Wire duct above a row of six servo drives, on a steel panel. 150 a year; 400 V wiring, 40 °C.

- Datum: the duct's middle on the panel; x right, y up, z out.
- M5 threads at y 0, x −400, −230, −9, 161 and 400.
- Panel windows for the cables to the rear: 64 × 70 mm, at y 8, x −136.5 and then every 85 mm. Encoder cables, 7 mm, pass straight back, their middles at least 16 mm inside the edges. Motor cables are stripped behind the panel; their cores come through in bundles up to 9 mm, their middles at least 12 mm inside. They mustn't touch the steel.
- Screw heads, 9.5 mm, at y −40, x −280, −77 and 126.
- An earth bar enters from the left at y −24, 8 mm off the panel, on a 10 mm spacer at x −370.
- Wires enter along both sides. Thick spindle cores come from below at x −126. Another duct, 60 mm wide, joins from below at x 399.
- A cover must snap on.
- Limits: x −547 to 443, y −52 to 53.

A PVC profile insulates, and can be sawn, drilled and slotted without tooling for this length. It is 880 mm long and 100 mm wide, with 2 mm walls and open ends, so the earth bar can enter at the left.

- **Sides:** a slot every 20 mm, with two eyes, 8 mm wide, joined by a 3 mm neck that is open at the top. Wires are pressed in from the front, and those thicker than the neck stay in the eyes. Wires of 0.75 mm² and less, 2.3 mm thick at most, can slip out until the cover is on.
- **Rear windows:** six of 60 × 66 mm. The plastic stands 2 mm inside the panel's edge all round, so cables and cores rub on PVC and not on cut steel.
- **Gaps in the lower wall:** one finger is cut out at x −120 for the spindle's cores and one at x 400 for the joining duct. Each gap is 29 mm wide.
- **Back:** four 12 mm holes clear the three screw heads and the spacer, so the duct lies flat.
- **Rim:** a 0.6 mm barb along each wall holds the cover, and the wall's sloped top leads it on.

The model, in CadQuery:

```python
"""Top duct, drawn from the brief's datum.

SHELF_SCREWS, EARTH_BAR_AT, DUCT_AT and DRIVE_X are measured from the middle of the cabinet's underside, and so is the
height in CABLE_WINDOW_AT, whose x is from a drive's middle. to_duct shifts them to the datum.
"""

import cadquery as cq

SHELF_Z = 1150
SHELF_SCREWS = [(x, SHELF_Z + 19) for x in (-233, -30, 173)]  # they hold the panel from the front; their heads stand in the duct's back
CABLE_WINDOW, CABLE_WINDOW_AT = (60, 66), (-3, 1217)  # behind the top duct
EARTH_WAYS = 14
EARTH_PITCH = 11
EARTH_BAR = ((EARTH_WAYS + 2) * EARTH_PITCH + 1, 15, 6)
EARTH_BAR_AT = (EARTH_BAR[0] / 2 - 494, 1185)  # its right half lies in the top duct
DUCTS = {"Top": (880, 100, 80)}
DUCT_AT = {"Top": (47, 1209), "Side": (446, 959)}
DUCT_SCREWS = {"Top": (-400, -230, -9, 161, 400)}
DUCT_PASSAGE = 12  # in the top duct's back, round what stands on the panel
BROKEN_FINGERS = {"Top": [-120]}  # in the lower wall, over thick wires
DUCT_WALL, DUCT_SLOT, DUCT_NECK, DUCT_PITCH, DUCT_SILL, DUCT_HEAD = 2, 8, 3, 20, 12, 12
DUCT_GATE, GATE_SILL = DUCT_PITCH + DUCT_SLOT + 1, DUCT_SILL - 0.5  # where a finger is taken out
LID_WALL = 1.5
LID_BARB = 0.6
DRIVE_PITCH = 85
DRIVE_X = [-86.5 + k * DRIVE_PITCH for k in range(6)]
CLEAR = {5: 5.5}  # ISO 273


def shifted(points, by):
    return [(p[0] + by[0], p[1] + by[1]) for p in points]


def mirrored(half):
    return half + [(-y, z) for y, z in half[::-1]]


CABLE_WINDOWS = [(x + CABLE_WINDOW_AT[0], CABLE_WINDOW_AT[1]) for x in DRIVE_X]

kind = "Top"

length, w, h = DUCTS[kind]
to_duct = [-v for v in DUCT_AT[kind]]

# The middles of a slot's two eyes, and their length.
room = h - DUCT_SILL - DUCT_HEAD
low, high, eye = DUCT_SILL + room / 4, DUCT_SILL + 3 * room / 4, room / 2 - 2

slots = int(length // DUCT_PITCH)
duct_slots = [(i - (slots - 1) / 2) * DUCT_PITCH for i in range(slots)]

# Where branches join a duct: the nearest finger
fingers = [slot + DUCT_PITCH / 2 for slot in duct_slots]
gate = min(fingers, key=lambda f: abs(DUCT_AT[kind][0] + f - DUCT_AT["Side"][0]))
missing_fingers = [gate, *BROKEN_FINGERS[kind]]

spacer = (EARTH_BAR_AT[0] + (EARTH_WAYS + 1) * EARTH_PITCH / 2, EARTH_BAR_AT[1])
duct_passages = shifted([spacer, *SHELF_SCREWS], to_duct)
duct_windows = shifted(CABLE_WINDOWS, to_duct)

a, neck, top = w / 2, w / 2 - LID_WALL - LID_BARB, h - LID_WALL
duct_section = mirrored([
    (a, 0), (a, h - 11), (neck, h - 9), (neck, h - 5), (neck + LID_BARB, h - 5), (neck + LID_BARB, h - 3.5), (neck, top),
    (neck - DUCT_WALL, top), (neck - DUCT_WALL, h - 10), (a - DUCT_WALL, h - 12), (a - DUCT_WALL, DUCT_WALL),
])
duct = cq.Workplane("YZ").workplane(offset=-length / 2).polyline(duct_section).close().extrude(length)

screws = cq.Workplane("XY").pushPoints([(x, 0) for x in DUCT_SCREWS[kind]]).circle(CLEAR[5] / 2).extrude(DUCT_WALL)
windows = (
    cq.Workplane("XY")
    .pushPoints(duct_windows)
    .rect(*CABLE_WINDOW)
    .extrude(DUCT_WALL)
    .edges("|Z")
    .fillet(DUCT_SLOT)
)
passages = cq.Workplane("XY").pushPoints(duct_passages).circle(DUCT_PASSAGE / 2).extrude(DUCT_WALL)
duct = duct.cut(screws).cut(windows).cut(passages)

gates = (
    cq.Workplane("XZ")
    .pushPoints([(x, h + GATE_SILL) for x in missing_fingers])
    .rect(DUCT_GATE, 2 * h)
    .extrude(w)
    .edges("|Y")
    .fillet(DUCT_SLOT / 2)
)
duct = duct.cut(gates)

eyes = (
    cq.Workplane("XZ")
    .pushPoints([(x, z) for x in duct_slots for z in (low, high)])
    .slot2D(eye, DUCT_SLOT, 90)
    .extrude(w, both=True)
)
necks = (
    cq.Workplane("XZ")
    .pushPoints([(x, (low + h + 1) / 2) for x in duct_slots])
    .rect(DUCT_NECK, h + 1 - low)
    .extrude(w, both=True)
)
duct = duct.cut(eyes).cut(necks)

result = duct
```
